Water must stay out of the wiring room of a robot's servo motor when its rear cover is screwed down, to IP67, and this piece does the sealing. The room's opening is a circle of 52 mm radius with a neck 40 mm wide, whose top is 86 mm from the circle's centre. Its corners, at the neck's top and where the neck meets the circle, are rounded to 6 mm. Round it runs a recess 3.8 mm wide and 1.6 mm deep, open toward the room. The recess is in the motor's rear shield. The cover is hollow, with the same opening, and its flat rim closes onto metal outside the recess, so the gap is always 1.6 mm. The motor runs warm and may carry traces of gear oil. The yearly number is 800, plus spares for service.

Because the cover stops on metal, the sheet's thickness alone sets the squeeze. A 2 mm sheet in a 1.6 mm gap is pressed by 20 per cent, whoever tightens the screws.

Rubber changes shape but not volume. The strip is 3.5 mm wide, 7.0 mm² in section, and the recess holds only 6.1 mm². The rest bulges inward, where the recess is open to the room, so the cover can still close fully. The 0.3 mm left at the outer wall makes it easy to lay in.

Nitrile rubber withstands the oil. The shape is flat with one constant width, so a steel-rule die cuts it from sheet in a single stroke, with no joint that could leak.

The model, in build123d:

```python
"""Cover gasket."""

import math
from build123d import *

def polar(r, angle, centre=(0, 0)):
    return (centre[0] + r * math.cos(math.radians(angle)), centre[1] + r * math.sin(math.radians(angle)))


GASKET_T = 2
GASKET_W = 3.5
ROOM_R = 52
ROOM_HALF = 20
ROOM_TOP = 86


def outline(points, plane=Plane.XY):
    """A face through corners (x, y), rounded corners (x, y, radius) and arcs (centre, radius, from angle, to angle)."""
    with BuildSketch(plane, mode=Mode.PRIVATE) as flat:
        ends = [(polar(p[1], p[2], p[0]), polar(p[1], p[3], p[0])) if len(p) == 4 else (p[:2], p[:2]) for p in points]
        with BuildLine():
            for p, (start, end), (following, _) in zip(points, ends, ends[1:] + ends[:1]):
                if len(p) == 4:
                    ThreePointArc(start, polar(p[1], (p[2] + p[3]) / 2, p[0]), end)
                if math.dist(end, following) > 1e-6:
                    Line(end, following)
        make_face()
        for p in points:
            if len(p) == 3:
                fillet(flat.vertices().sort_by_distance((p[0], p[1], 0))[0], p[2])
    face = flat.sketch.face()
    return face if face.normal_at().dot(plane.z_dir) > 0 else -face


def room_section(wider=0):
    """The connection room in rear shield and cover."""
    r, half, top = ROOM_R + wider, ROOM_HALF + wider, ROOM_TOP + wider
    neck = math.degrees(math.asin(half / r))
    with BuildSketch(mode=Mode.PRIVATE) as room:
        add(outline([((0, 0), r, 90 + neck, 450 - neck), (half, top, 6 + wider), (-half, top, 6 + wider)]))
        fillet(room.vertices().group_by(Axis.Y)[0], 6 - wider)
    return room.sketch.face()


with BuildPart() as gasket:
    with BuildSketch():
        add(room_section(GASKET_W))
        add(room_section(), mode=Mode.SUBTRACT)
    extrude(amount=GASKET_T)

result = gasket.part
```
